- Links a servo arm to a model airplane's keel and so sets its pitch.
- Datum: the middle of the keel at its hole; y to starboard, z toward the arm's hole, 278 mm below.
- Keel: 2.5 mm thick, hole 2.2 mm. Arm: from y = 28.5 to 34.5, hole 2.1 mm. Both holes run along y.
- At the 76° stop, fixed uprights stand from 2 to 8 mm on both sides of the keel, the nearer edge 1.8 mm upwind of the keel hole's centre.
- The push is 21 N. A separate straight brace shares it, with 2.1 mm eyes centred at y = 2.6 above and 27.15 below. A collar from y = 22.15 to 26.15 keeps the lower eye on.
- It is fitted by hand with the airplane in place. Nothing can be screwed on at the keel's port side.
- Two a year.

Both joints can be plain legs of one bent wire, so the rod needs no end fittings. Stainless wire of 2 mm suits the holes. Alone it would buckle at 19 N, which is why the brace takes the push.

The upper leg runs out to y = 17, past the upright, before the strand turns down. The strand passes outside the arm, and the lower leg comes back through arm, brace and collar. The worst leg bending is 21 N x 4.35 mm / 0.785 mm³ = 116 MPa.

On the port side a 20 mm tail, bent downwind, keeps the leg in the keel. It must be threaded through the hole. A bend of 6 mm radius needs 2.16 mm of hole in this plate and passes; one of 2.5 mm, as at the other corners, would need 2.67 mm and jam.

The part in FreeCAD (millimetres):

```python
"""Pitch rod. Here z points away from the arm's hole, which lies at z = -278, and x points downwind."""

import math
import FreeCAD as App
import Part
from FreeCAD import Vector

PLATE = 2.5  # white acrylic of the airplane
STAND_PLATE = 6
SLOT_PLAY = 0.1
SERVO = (40.5, 20, 37)
SERVO_BOTTOM = -14
SERVO_DISC_H = 5.5
ARM_T = STAND_PLATE
ARM_Y = SERVO_BOTTOM + SERVO[2] + SERVO_DISC_H
ROD, ROD_D, ROD_BEND, ROD_SPREAD = 278, 2, 2.5, 17
ROD_TAIL, ROD_TAIL_ANGLE, ROD_TAIL_BEND = 20, 78, 6  # the tail's bend is wide enough to swing through the keel's hole
BRACE_D = 2.5
BRACE_SIDE = BRACE_D / 2 + SLOT_PLAY
ROD_COLLAR_L = 4


def polar(origin, length, angle):
    return origin[0] + length * math.cos(math.radians(angle)), origin[1] + length * math.sin(math.radians(angle))


BRACE_ENDS = (PLATE / 2 + BRACE_SIDE, 0), (ARM_Y - BRACE_SIDE, -ROD)
ROD_COLLAR_Y = BRACE_ENDS[1][0] - 1 - ROD_COLLAR_L / 2


def fillet_polyline(points, radii):
    """A wire through the points, with each inner corner rounded by its radius."""
    edges = []
    start = points[0]
    for before, corner, after, radius in zip(points, points[1:], points[2:], radii):
        u = (before - corner).normalize()
        v = (after - corner).normalize()
        half = u.getAngle(v) / 2
        setback = radius / math.tan(half)
        middle = corner + (u + v).normalize() * (radius / math.sin(half) - radius)
        arc_start, arc_end = corner + u * setback, corner + v * setback
        edges.append(Part.LineSegment(start, arc_start).toShape())
        edges.append(Part.Arc(arc_start, middle, arc_end).toShape())
        start = arc_end
    edges.append(Part.LineSegment(start, points[-1]).toShape())
    return Part.Wire(edges)


def pitch_rod():
    """The far strand: a tail, a leg through the keel, and a leg back through the arm."""
    near, far = -PLATE / 2 - ROD_TAIL_BEND, ARM_Y + ARM_T + ROD_BEND + 2 * SLOT_PLAY
    tail_x, tail_z = polar((0, 0), ROD_TAIL, ROD_TAIL_ANGLE - 90)
    points = [
        Vector(tail_x, near, tail_z),
        Vector(0, near, 0),
        Vector(0, ROD_SPREAD, 0),
        Vector(0, far, -ROD),
        Vector(0, ROD_COLLAR_Y - ROD_COLLAR_L / 2 - 0.5, -ROD),
    ]
    path = fillet_polyline(points, (ROD_TAIL_BEND, ROD_BEND, ROD_BEND))
    profile = Part.Wire([Part.makeCircle(ROD_D / 2, points[0], points[1] - points[0])])
    return path.makePipeShell([profile], True, False)


result = pitch_rod()
Part.show(result)
```
